A machine's canopy houses its camera and lights. It needs an outer skin round the front and both sides, at head height for anyone leaning in. Datum: the canopy floor's underside, with y = 0 at the columns' front face.

- The canopy floor is a steel sheet 847 mm wide, from y = -338.5 to 608.5, with front corners of 34 mm radius. It fits inside the skin and is welded to it.
- A flat steel back, 847 mm wide, closes the rear at y = 610.
- Three 30 mm square tubes, 847 mm long, cross between the sides with their tops at 201 mm. They are welded to the skin.
- The roof lies on these tubes. Its screw heads reach 204.7 mm and should not show from the side.
- The front is in full view, so it should have no seam.
- 100 are needed a year.

With no seam wanted at the front, I wrap one strip round three sides: 1.5 mm DC01, 850 mm wide outside and 950 mm deep. The flat blank is about 2.7 m long. The ends lie at the rear, where the back panel closes them.

The strip is 205 mm high, just over the roof screws' 204.7 mm, so roof and screws disappear behind its rim.

The two front corners have a 35 mm outside radius. This follows the floor's rounded corners and leaves no sharp upright corner at head height. It is formed on the brake in small steps, so no special tool is needed.

The strip's cut lower edge is at head height too, and the model leaves it square. Both long edges of the blank must be deburred and rounded to about 0.5 mm before bending.

The skin needs no flanges of its own. The floor stiffens its lower edge, the three tubes hold the sides apart near the top, and the back ties the ends. It has no holes, because all joints are welds. Powder coating follows.

The model, in build123d:

```python
"""Canopy band."""

from build123d import *

WIDTH, HEIGHT, CORNER_R = 850, 1800, 35
SIDE = WIDTH / 2
CANOPY_Y = -340
REAR_Y = 610
SKIN = 1.5
SOFFIT_Z = 1595
PLANES = {"x": Plane.YZ, "y": Plane.XZ, "z": Plane.XY}
RIGHT = (1, 0, 0)
BACK = (0, 1, 0)
UP = (0, 0, 1)
WAYS = {"x": RIGHT, "y": BACK, "z": UP}


def point(axis, spot, level):
    """A sketch's point at a level along its axis."""
    return {"x": (level, *spot), "y": (spot[0], level, spot[1]), "z": (*spot, level)}[axis]


def push(sketch, axis, start, end, mode):
    extrude(Pos(point(axis, (0, 0), start)) * (PLANES[axis] * sketch), amount=end - start, dir=WAYS[axis], mode=mode)


def outline(corners):
    """A sketch through corners (u, v) or (u, v, radius)."""
    with BuildSketch(mode=Mode.PRIVATE) as s:
        Polygon(*[c[:2] for c in corners], align=None)
        for u, v, r in (c for c in corners if len(c) > 2):
            fillet(s.vertices().sort_by_distance((u, v, 0))[0], r)
    return s.sketch


def profile(axis, corners, start, end, mode=Mode.ADD):
    push(outline(corners), axis, start, end, mode)


def fold(axis, path, t, start, end):
    """Sheet of thickness t to the left of a path; bends have an inside radius of t, or the corner's third number."""
    spots = [Vector(p[:2]) for p in path]
    lefts = [Vector(0, 0, 1).cross(b - a).normalized() for a, b in zip(spots, spots[1:])]
    near, far = [], []
    for corner, spot, a, b in zip(path, spots, [lefts[0], *lefts], [*lefts, lefts[-1]]):
        across, turn, r = spot + (a + b) * (t / (1 + a.dot(b))), a.cross(b).Z, (*corner, t)[2]
        radii = ((), ()) if abs(turn) < 1e-9 else ((r + t,), (r,)) if turn > 0 else ((r,), (r + t,))
        near.append((spot.X, spot.Y, *radii[0]))
        far.append((across.X, across.Y, *radii[1]))
    profile(axis, near + far[::-1], start, end)


def band(front, rear, height):
    fold("z", [(-SIDE, rear), (-SIDE, front, CORNER_R - SKIN), (SIDE, front, CORNER_R - SKIN), (SIDE, rear)], SKIN, 0, height)


with BuildPart() as p:
    band(CANOPY_Y, REAR_Y, HEIGHT - SOFFIT_Z)

result = p.part
```
